- The last piece of a heavy robot's wrist: grippers bolt to it, and it turns with the output of the last reducer.
- Front face to ISO 9409-1, size 200: 250 mm outside, centring recess 125 H7, twelve M16 on a 200 mm circle, pin hole 12 H7.
- Behind it, the reducer's output: 176 mm across, with a spigot 80 mm across and 5 high, 24 M8 tapped 20 deep on a 152 mm circle, and an 8 mm pin hole at 52 mm radius.
- Round that output stands the reducer's case, which does not turn: it begins 4 mm behind the flange and is 204 mm across there.
- A 6 mm test pin at 113.5 mm radius must pass through into the housing to set the axis to zero.
- Load: 640 kg with its centre 300 mm ahead; peak torque 4 kN m about the axis and 7.5 kN m across it.
- Tools are changed often, in oil mist.
- 600 a year.

Almost every feature lies on circles about one axis, so the flange is turned from heat-treated 42CrMo4 bar and then drilled. The hard steel protects the M16 threads, which wear with each tool change. Blackening adds no thickness that would spoil the 125 H7 recess.

It is 34 mm thick. The M16 threads are blind and 22 mm deep, with over 3 mm of steel left behind the drill's point, and the M8 heads sink 9 mm, clear of the tool, with 25 mm left under them. If the threads ran right through, a tool screw that reached in more than 38 mm would strike the reducer's fixed case and could jam the axis or wreck the reducer. In the blind hole it stops at the thread's end, but then its head doesn't clamp the tool. The robot's manual must therefore give the tool screws a reach of 16 to 22 mm into the flange.

The 24 M8 screws, at about 25 kN each, grip by friction with 24 x 25 x 0.12 x 0.076 = 5.5 kN m, more than the peak of 4. Across the axis, 7.5 kN m pulls the worst screw with 2 x 7.5 / (24 x 0.076) = 8.2 kN.

A recess 80 mm across and 6 deep centres the flange on the reducer. A reamed 8 mm hole takes a pin that fixes its angle.

The part in build123d (millimetres):

```python
"""Tool flange."""

import math
from collections import namedtuple
from build123d import *

STOCK = 4  # left on cast faces that are machined
LEAD = 1  # lead-in chamfer
POINTED = 25  # larger drills leave a flat floor
PITCH = {3: 0.5, 4: 0.7, 5: 0.8, 6: 1, 8: 1.25, 10: 1.5, 12: 1.75, 14: 1.5, 16: 2, 18: 1.5, 22: 1.5, 36: 2, 95: 2}
CLEAR = {3: 3.4, 4: 4.5, 6: 6.6, 8: 9, 10: 11, 12: 13.5, 16: 17.5}
TAP_DRILL = {3: 2.5, 4: 3.3, 5: 4.2, 6: 5, 8: 6.8, 10: 8.5, 12: 10.2, 14: 12.5, 16: 14, 18: 16.5, 22: 20.5, 36: 34}
GROOVE_WIDE = 4
GROOVE_DEEP = 2.4
WAYS = {"+X": (1, 0, 0), "-X": (-1, 0, 0), "+Y": (0, 1, 0), "-Y": (0, -1, 0), "+Z": (0, 0, 1), "-Z": (0, 0, -1)}
Land = namedtuple("Land", "at inner outer stock", defaults=[STOCK])  # a machined ring face
Pad = namedtuple("Pad", "at length width stock", defaults=[STOCK])  # a machined flat
Bore = namedtuple("Bore", "at radius depth cored lead", defaults=[0, LEAD])  # from its mouth inward; cored: the radius before
Groove = namedtuple("Groove", "at radius")  # in a face, for an O-ring
Recess = namedtuple("Recess", "at radius depth")  # in a bore's wall, from its near flank inward
Holes = namedtuple("Holes", "at spots d depth kind", defaults=["drill"])  # drill, jig (118 degree point), spot (flat floor), ream, tap, tap through


def on(way, x=0, y=0, z=0):
    """The plane at a point that looks along an axis, or at an angle from +x toward +z."""
    if way in WAYS:
        return Plane((x, y, z), (0, 1, 0) if "X" in way else (1, 0, 0), WAYS[way])
    return Plane((x, y, z), (0, 1, 0), (math.cos(math.radians(way)), 0, math.sin(math.radians(way))))


def polar(radius, angle, x=0, y=0):
    return x + radius * math.cos(math.radians(angle)), y + radius * math.sin(math.radians(angle))


def circle_of(count, radius, half_step=False):
    return [polar(radius, (k + half_step / 2) * 360 / count) for k in range(count)]


def four(x, y):
    return [(x, y), (-x, y), (-x, -y), (x, -y)]


def outline(corners, at=Plane.XY):
    """A sketch through corners (u, v) or (u, v, radius)."""
    points, bends = [Vector(*c[:2]) for c in corners], []
    for k, here in enumerate(points):
        back, ahead = points[k - 1] - here, points[(k + 1) % len(points)] - here
        if len(corners[k]) < 3 or not corners[k][2]:
            bends.append([here])
            continue
        half = math.radians(back.get_angle(ahead)) / 2
        run = min(corners[k][2] / math.tan(half), 0.48 * back.length, 0.48 * ahead.length)
        back, ahead = back.normalized(), ahead.normalized()
        bends.append([here + back * run, here + (back + ahead).normalized() * run * math.tan(half) * (1 / math.sin(half) - 1), here + ahead * run])
    edges = []
    for bend, following in zip(bends, bends[1:] + bends[:1]):
        edges += [Edge.make_three_point_arc(*bend)] if len(bend) == 3 else []
        edges.append(Edge.make_line(bend[-1], following[0]))
    return at * Face(Wire(edges))


def oblong(length, width, radius=0, x=0, y=0):
    return [(x + u, y + v, radius) for u, v in four(length / 2, width / 2)]


def turn(profile, at=Plane.XY, mode=Mode.ADD):
    """Revolves corners (radius, height) about the plane's normal."""
    seam = (at.x_dir * -0.6 - at.y_dir * 0.8).normalized()
    revolve(outline(profile, Plane(at.origin, seam, seam.cross(at.z_dir))), Axis(at.origin, at.z_dir), mode=mode)


def drilled(holes):
    """Diameter and depth of the drill that goes first."""
    if "tap" in holes.kind:
        return TAP_DRILL[holes.d], holes.depth + (3 * PITCH[holes.d] if holes.kind == "tap" else 1)
    return (holes.d - 0.3, holes.depth + 2) if holes.kind == "ream" else (holes.d, holes.depth + (holes.kind == "drill"))


def cutters(cut):
    """The solids that one machined feature takes away."""
    if isinstance(cut, Pad):
        return [Solid.extrude(outline(oblong(cut.length, cut.width), cut.at), cut.at.z_dir * (cut.stock + 1))]
    if isinstance(cut, Land):
        profile = [(cut.inner, 0), (cut.outer, 0), (cut.outer, cut.stock + 1), (cut.inner, cut.stock + 1)]
    elif isinstance(cut, Groove):
        profile = oblong(GROOVE_WIDE, 2 * GROOVE_DEEP, x=cut.radius)
    elif isinstance(cut, Recess):
        profile = [(0, -cut.depth), (cut.radius, -cut.depth), (cut.radius, 0), (0, 0)]
    elif isinstance(cut, Bore):
        mouth = [(cut.radius, -cut.lead), (cut.radius + cut.lead, 0)] if cut.lead else []
        profile = [(0, -cut.depth), (cut.radius, -cut.depth), *mouth, (cut.radius + cut.lead, 1), (0, 1)]
    elif cut.kind == "spot":
        profile = [(0, -cut.depth), (cut.d / 2, -cut.depth), (cut.d / 2, 2), (0, 2)]
    else:
        d, deep = drilled(cut)
        wall = [(d / 2, -cut.depth), (cut.d / 2, -cut.depth)] if d != cut.d else []
        profile = [(0, -deep - d / 2 * math.tan(math.radians(31 if cut.kind == "jig" else 20 * (d <= POINTED)))), (d / 2, -deep), *wall, (cut.d / 2, 2), (0, 2)]
    tool = Solid.revolve(outline(profile, Plane.XZ), 360, Axis.Z)
    return [tool.moved(cut.at.location * Pos(*spot)) for spot in (cut.spots if isinstance(cut, Holes) else [(0, 0)])]


def machine(cuts):
    """Cuts the features in their order; those that lie apart are cut together."""
    tools = []
    for cut in cuts.values():
        for tool in cutters(cut):
            box = tool.bounding_box(optimal=False)
            tools.append((tool, box, max((rank + 1 for _, other, rank in tools if box.overlaps(other)), default=0)))
    for k in sorted({rank for *_, rank in tools}):
        add([tool for tool, _, rank in tools if rank == k], mode=Mode.SUBTRACT, clean=False)


A6_TEST_PIN = polar(113.5, 7.5)
FLANGE_THICK, FLANGE_SCREWS, FLANGE_DOWEL = 34, circle_of(24, 76), [(52, 0)]
TOOL_FLANGE = [(0, -28), (40, -28), (40, -33), (41, -FLANGE_THICK), (122, -FLANGE_THICK), (125, -31), (125, -2), (123, 0), (63.5, 0), (62.5, -1), (62.5, -12), (0, -12)]  # ISO 9409-1-200
TOOL_FLANGE_CUTS = {
    "tool threads": Holes(Plane.XY, circle_of(12, 100, True), 16, 22, "tap"),  # blind, so that no tool screw reaches the reducer's case
    "locating pin": Holes(Plane.XY, [(0, 100)], 12, 14, "ream"),
    "screw seats": Holes(Plane.XY, FLANGE_SCREWS, 15, 9, "spot"),
    "screws": Holes(on("+Z", z=-9), FLANGE_SCREWS, CLEAR[8], FLANGE_THICK - 9),
    "test pin": Holes(Plane.XY, [A6_TEST_PIN], 6, FLANGE_THICK + 1, "ream"),
    "dowel": Holes(on("-Z", z=-FLANGE_THICK), FLANGE_DOWEL, 8, 12, "ream"),
}
profile = TOOL_FLANGE
cuts = TOOL_FLANGE_CUTS
grooves = ()
recesses = ()

with BuildPart() as part:
    turn(profile)
    for slots, reach in ((grooves, 10), (recesses, -6)):
        for floor, low, high in slots:
            turn([(floor, low), (floor + reach, low), (floor + reach, high), (floor, high)], mode=Mode.SUBTRACT)
    machine(cuts)

result = part.part
```
